The last gear of a small robot's drive turns at about 60 rpm and passes 0.092 N m in use and 0.22 N m when the motor stalls. Taking its inner face as zero and outward as positive, it meshes with a 12-tooth gear of module 0.5, 20° and a profile shift of +0.3 on an axis 13.5 mm away, whose teeth reach from -0.4 to 4.25 mm; it must turn that gear's speed down 3.5 times, and drive a 9 mm hexagonal hub that starts at 1 mm, on a shaft 3 mm over its corners. Another gear lies 0.05 mm behind it, an access for a 1.3 mm hexagon key to the hub must stay open at 4.4 mm, and 4,000 are needed a year.

A ratio of 3.5 on 12 teeth asks for 42. At 13.5 mm centres the shift is -0.3, which balances the small gear's.

At stall the teeth carry 0.22 / 0.0105 = 21 N. The face is therefore 3.6 mm wide, and the roots are rounded to 0.15 mm. The estimate is 43 MPa, to be tested. A wider face would cover the key's way to the hub.

Acetal is chosen because it is stiff, resists fatigue and moulds fine teeth well. A hexagon socket, 9.1 mm across flats and 2.6 mm deep, takes the hub, so torque passes over flats and not through a press fit. Its 1 mm floor has a 3.05 mm bore that centres it on the shaft.

A ring is recessed from the outer face down to a 1.5 mm web. That leaves about 1.3 mm under the teeth and at the socket's corners.

The model, in build123d:

```python
"""Final gear."""

import math
from build123d import *

MODULE, PRESSURE, BACKLASH, SHIFT, TOOTH_FILLET = 0.5, 20, 0.08, 0.3, 0.15
BIG_TEETH = 42
FINAL_FACE = 3.6
FINAL_FLOOR = 1
GEAR_HUB_FLATS = 9
GEAR_HUB_BORE = 3.05


def section(points):
    """A turned or moulded section of (radius, z) points, ready to revolve."""
    with BuildSketch(Plane.XZ) as sketch:
        with BuildLine():
            Polyline(*points, close=True)
        make_face()
    return sketch.sketch


def half_tooth(teeth, shift, radius):
    """Half the angle that an involute tooth takes up at a radius."""
    angle, pitch = math.radians(PRESSURE), MODULE * teeth / 2
    involute = lambda a: math.tan(a) - a
    thick = MODULE * (math.pi / 2 + 2 * shift * math.tan(angle)) - BACKLASH / 2
    return thick / (2 * pitch) + involute(angle) - involute(math.acos(min(pitch * math.cos(angle) / radius, 1)))


def gear_outline(teeth, shift, tooth_on_x, trim=0):
    """Spur teeth with rounded roots on z = 0, with a tooth or a gap on the x axis."""
    pitch = MODULE * teeth / 2
    root, tip = pitch + MODULE * (shift - 1.25), pitch + MODULE * (shift + 1) - trim
    foot, sag = root + TOOTH_FILLET, TOOTH_FILLET * (1 - math.sqrt(0.5))
    start = max(foot, pitch * math.cos(math.radians(PRESSURE)))
    edges = []
    for k in range(teeth):
        middle = (k + (0 if tooth_on_x else 0.5)) * math.tau / teeth

        def on(radius, way, aside=0, ahead=0):
            turn = middle + ahead * math.tau / teeth + way * (half_tooth(teeth, shift, radius) + aside / radius)
            return Vector(radius * math.cos(turn), radius * math.sin(turn))
        for way in (-1, 1):
            edges.append(Edge.make_three_point_arc(on(start, way), on((start + tip) / 2, way), on(tip, way)))
            edges.append(Edge.make_three_point_arc(on(foot, way), on(root + sag, way, sag), on(root, way, TOOTH_FILLET)))
            if foot < start:
                edges.append(Edge.make_line(on(foot, way), on(start, way)))
        edges += [Edge.make_line(on(tip, -1), on(tip, 1)), Edge.make_line(on(root, 1, TOOTH_FILLET), on(root, -1, TOOTH_FILLET, 1))]
    return Face(Wire(edges))


def gear_bore(d, length):
    r = d / 2
    return section([(0, 0), (r + 0.2, 0), (r, 0.2), (r, length), (0, length)])


def web_recess(inner, face, web):
    return section([(inner, face), (inner + 0.2, web), (8.2, web), (8.4, face)])


with BuildPart() as gear:
    extrude(gear_outline(BIG_TEETH, -SHIFT, True), FINAL_FACE, dir=(0, 0, 1))
    revolve(web_recess(6.6, FINAL_FACE, 1.5), Axis.Z, mode=Mode.SUBTRACT)
    with BuildSketch(Plane.XY.offset(FINAL_FLOOR)):
        RegularPolygon((GEAR_HUB_FLATS + 0.1) / 2, 6, major_radius=False)  # keys it to the hub; the gear behind keeps it there
    extrude(amount=FINAL_FACE, mode=Mode.SUBTRACT)
    revolve(gear_bore(GEAR_HUB_BORE, FINAL_FACE), Axis.Z, mode=Mode.SUBTRACT)

result = gear.part
```
